We need a coloured accent for the front left of a toy robot's waist, 200,000 a year. It lies on a white ABS shell and carries no load except picking fingernails.

Datum: x to the robot's left from its centre, y backward from the shell's seam, z up from the floor. The shell's front follows |x/w|³ + |y/d|³ = 1 to within 0.6 mm, with w = 26.5, 28.8 and 32.3 mm and d = 22.5, 24 and 26.3 mm at z = 165, 171 and 179. A hole of 2.72 mm runs through its wall along y at x 19.5, z 169.7.

Neighbours: a raised belt up to z 164.2; a chest plate whose lower edge runs from (x 15.3, z 173) to (27.5, 178.5); a button's plinth that reaches x 12 at z 171. A matching trim continues behind the seam. The back shell comes off there, so nothing may cross y = 0.

With no load to carry, this piece only has to follow a curved shell and stay on it. I mould it in ABS like the shell, so that cement bonds the two and the colour goes right through.

It is a skin 1.2 mm thick whose inside copies the shell's surface at 0.1 mm, which leaves room for the cement. One peg of 2.6 mm enters the 2.72 mm hole and reaches about 1.8 mm behind the shell's surface; the program counts 2.4 mm from the brief's curve, which lies some 0.6 mm outside the shell there. It places the trim, and the curve of the shell keeps it from turning. The peg's end is chamfered by 0.4 mm to find the hole.

The outline keeps 1.3 mm from the belt at the flank, widening to at least 2.3 at the inner end, and at least 1.5 from the chest plate, so a line of white shows between them. At the flank the trim ends 0.1 mm before the seam and leaves the back shell free. The edges have 0.6 degrees of draft along y, the way the peg points.

The part in build123d (millimetres):

```python
"""Left trim front."""

import math
from bisect import bisect
from functools import cache
from itertools import accumulate
from build123d import *

def polar(r, angle, about=(0, 0)):
    return about[0] + r * math.cos(math.radians(angle)), about[1] + r * math.sin(math.radians(angle))


DRAFT = 1
SLIGHT = 0.6
TRUNK_ROWS = [(158, 26.5, 22, 19.5, 3, 3.5), (165, 26.5, 22.5, 19.5, 3, 3.5), (171, 28.8, 24, 21.5, 3, 3.8), (179, 32.3, 26.3, 24.5, 3, 4), (191, 35.6, 28, 27, 3, 3.6), (201, 33.8, 27.5, 27.5, 3.2, 3.4),
              (210, 31, 25, 26.5, 3.3, 3.4), (216, 29, 21, 24, 3.3, 3.4), (221, 26, 14.5, 20.5, 3.2, 3.2), (225, 22, 7, 16, 3, 3)]
GAP = 0.1
TRIM_T = 1.2
PEG_D = 2.6
TRIM = [(14, 166.5), (15.8, 171.5), (30, 177.3), (40, 178), (40, 165.3), (24, 165.5)]
TRIM_PEG = (19.5, 169.7)


def spot(axis, p, q, h):
    """The point (p, q) of a sketch square to the axis, at h along it."""
    return Vector({"x": (h, p, q), "y": (p, h, q), "z": (p, q, h)}[axis])


def inset(points, by):
    """The outline drawn in by so much; a third number is a corner's radius."""
    corners = [Vector(p[0], p[1]) for p in points]
    turn = math.copysign(1, sum(a.cross(b).Z for a, b in zip(corners, corners[1:] + corners[:1])))
    out = []
    for k, here in enumerate(corners):
        a, b = (here - corners[k - 1]).normalized(), (corners[(k + 1) % len(corners)] - here).normalized()
        moved = here + Vector(-a.Y - b.Y, a.X + b.X) * (turn * by / (1 + a.dot(b)))
        r = points[k][2] if len(points[k]) > 2 else 0
        out.append((moved.X, moved.Y, r and max(r - by * math.copysign(1, turn * a.cross(b).Z), 0.3)))
    return out


def outline(points, place, arcs=True):
    """A closed wire through corners (p, q, radius); place lays a corner into space."""
    corners, ends = [Vector(p[0], p[1]) for p in points], []
    ways = [((corners[k - 1] - c).normalized(), (corners[(k + 1) % len(corners)] - c).normalized()) for k, c in enumerate(corners)]
    halves = [math.acos(max(-1, a.dot(b))) / 2 for a, b in ways]
    runs = [(p[2] if len(p) > 2 else 0) / math.tan(h) for p, h in zip(points, halves)]
    room = [min(1, 0.9 * (c - corners[k - 1]).length / (runs[k] + runs[k - 1] + 1e-9)) for k, c in enumerate(corners)]
    for k, (c, (a, b), h) in enumerate(zip(corners, ways, halves)):
        run = runs[k] * min(room[k], room[(k + 1) % len(corners)])
        middle = c + (a + b).normalized() * (run * (1 - math.sin(h)) / math.cos(h)) if run and arcs else c
        ends.append([place(v.X, v.Y) for v in (c + a * run, middle, c + b * run)])
    edges = []
    for here, ahead in zip(ends, ends[1:] + ends[:1]):
        if here[0] != here[2]:
            edges.append(Edge.make_three_point_arc(*here) if arcs else Edge.make_bezier(*here))
        edges.append(Edge.make_line(here[2], ahead[0]))
    return Wire(edges)


def stack(axis, points, levels, smooth=False):
    """A loft through an outline at levels (h, inset) or (h, inset, rise of h with q)."""
    wires = [outline(inset(points, by), lambda p, q: spot(axis, p, q, h + sum(rise) * q), not smooth) for h, by, *rise in levels]
    return Solid.make_loft(wires, ruled=not smooth)


def slab(axis, points, h0, h1, draft=DRAFT, by=0):
    """An outline extruded from h0 to h1, narrowing by its draft."""
    if not draft:
        return Solid.extrude(Face(outline(inset(points, by), lambda p, q: spot(axis, p, q, h0))), spot(axis, 0, 0, h1 - h0))
    return stack(axis, points, [(h0, by), (h1, by + abs(h1 - h0) * math.tan(math.radians(draft)))])


def turned(axis, at, profile):
    """A profile of (radius, h, corner radius) revolved about the axis through at."""
    wire = outline(profile, lambda r, h: spot(axis, at[0] + 0.6 * r, at[1] + 0.8 * r, h))
    return Solid.revolve(Face(wire), 360, Axis(spot(axis, *at, 0), spot(axis, 0, 0, 1)))


def post(axis, at, h0, h1, d, draft=DRAFT, lead=0):
    """A round post or hole, d across at h0 and narrowing to h1, where lead chamfers it."""
    r = d / 2 - abs(h1 - h0) * math.tan(math.radians(draft))
    tip = [(r, h1 - math.copysign(lead, h1 - h0)), (r - lead, h1)] if lead else [(r, h1)]
    return turned(axis, at, [(0, h0), (d / 2, h0), *tip, (0, h1)])


def row_at(rows, t, smooth):
    """The sizes at t, on curves that pass through the rows and never overshoot them."""
    k = min(max(bisect([r[0] for r in rows], t) - 1, 0), len(rows) - 2)
    rate = lambda j, i: (rows[j + 1][i] - rows[j][i]) / (rows[j + 1][0] - rows[j][0])
    step, out = rows[k + 1][0] - rows[k][0], []
    s = (t - rows[k][0]) / step
    for i in range(1, len(rows[0])):
        own = rate(k, i)
        p, q = (2 * own * o / (own + o) if own * o > 0 else 0 for o in (rate(max(k - 1, 0), i), rate(min(k + 1, len(rows) - 2), i)))
        bow = step * s * (1 - s) * ((1 - s) * (p - own) - s * (q - own)) if smooth and 0 < s < 1 else 0
        out.append(rows[k][i] + own * step * s + bow)
    return out


def rounded(lo, hi, deep, n, place, past, wall):
    """Half a smooth section; n is 2 for an ellipse and more for a fuller one."""
    half, high = (hi - lo) / 2, deep + past
    lean = min(0.035 * high, 0.4 * half)
    fine = []
    for k in range(201):
        c, s = polar(1, 0.9 * k)
        rise = abs(s) ** (2 / n) if 0 < k < 200 else 0
        fine.append(Vector(lo + half + (half + 0.035 * past - lean * rise) * math.copysign(abs(c) ** (2 / n), c), high * rise - past))
    run = [0, *accumulate((b - a).length for a, b in zip(fine, fine[1:]))]
    spots = [(bisect(run, s := run[-1] * k / 12) - 1, s) for k in range(1, 12)]
    points = [fine[0], *(fine[i] + (fine[i + 1] - fine[i]) * ((s - run[i]) / (run[i + 1] - run[i])) for i, s in spots), fine[-1]]
    ways = [(place(-lean, way * high) - place(0, 0)).normalized() * (run[-1] / 12) for way in (1, -1)]
    points = [place(v.X, v.Y) for v in points]
    return Wire([Edge.make_spline(points, ways, parameters=list(range(13)), scale=False), Edge.make_line(points[-1], points[0])])


def body(rows, along, axis, side, wall, section, smooth=True, count=14, **shape):
    """Half a sculpted body, on one side of its parting, lofted through rows (t, lo, hi, depth, shape...).
    wall draws its skin in (or out, if negative). It reaches a little past the parting, and its ends are drafted."""
    t0, t1 = rows[0][0], rows[-1][0]
    if smooth:
        fine = [(t := t0 + (t1 - t0) * k / 200, *row_at(rows, t, True)[:3]) for k in range(201)]
        run = [0, *accumulate(math.hypot(b[0] - a[0], max(abs(v - u) for u, v in zip(a[1:], b[1:]))) for a, b in zip(fine, fine[1:]))]
        stations = [row_at([(s, f[0]) for s, f in zip(run, fine)], run[-1] * k / (count - 1), False)[0] for k in range(count)]
    else:
        stations = [r[0] for r in rows]
    wires = []
    for t in stations:
        share = (t - t0) / (t1 - t0)
        t += wall * (1 - 2 * share)
        near = [(row_at(rows, min(max(t + wall * s, t0), t1), smooth), wall * c) for c, s in (polar(1, a) for a in range(-90, 91, 5))]
        inner, outer = (min, max) if wall > 0 else (max, min)
        sizes = outer(r[0] + w for r, w in near), inner(r[1] - w for r, w in near), inner(r[2] - w for r, w in near)

        def place(p, h, t=t, tilt=0.025 * (1 - 2 * share)):
            given = {along: t + tilt * h, axis: side * h}
            return Vector([given.get(name, p) for name in "xyz"])

        wires.append(section(*sizes, *row_at(rows, min(max(t, t0), t1), smooth)[3:], place, 1 + abs(wall) / 3, wall, **shape))
    return Solid.make_loft(wires, ruled=not smooth)


def smooth_half(rows, side, wall):
    return body([(z, -w, w, (front, back)[side > 0], n[side > 0]) for z, w, front, back, *n in rows], "z", "y", side, wall, rounded, count=18)


@cache
def trunk_loft(side, wall):
    return smooth_half(TRUNK_ROWS, side, wall)


def trunk_depth(x, z, side=-1):
    """How far the chest, or the back, stands from the seam."""
    w, front, back, *fullness = row_at(TRUNK_ROWS, z, True)
    n = fullness[side > 0]
    return (front, back)[side > 0] * (1 - abs(x / w) ** n) ** (1 / n)


@cache
def waist_trim(side):
    """It ends at the trunk's seam, so that the back comes off with its own trims."""
    deep = trunk_depth(*TRIM_PEG, side)
    with BuildPart() as part:
        add(trunk_loft(side, -GAP - TRIM_T) & slab("y", TRIM, side * GAP, side * 35, SLIGHT))
        add(trunk_loft(side, -GAP).cut(post("y", TRIM_PEG, side * (deep + 3), side * (deep - 2.4), PEG_D, 0, 0.4)), mode=Mode.SUBTRACT)
    return part.part


result = waist_trim(-1)
```
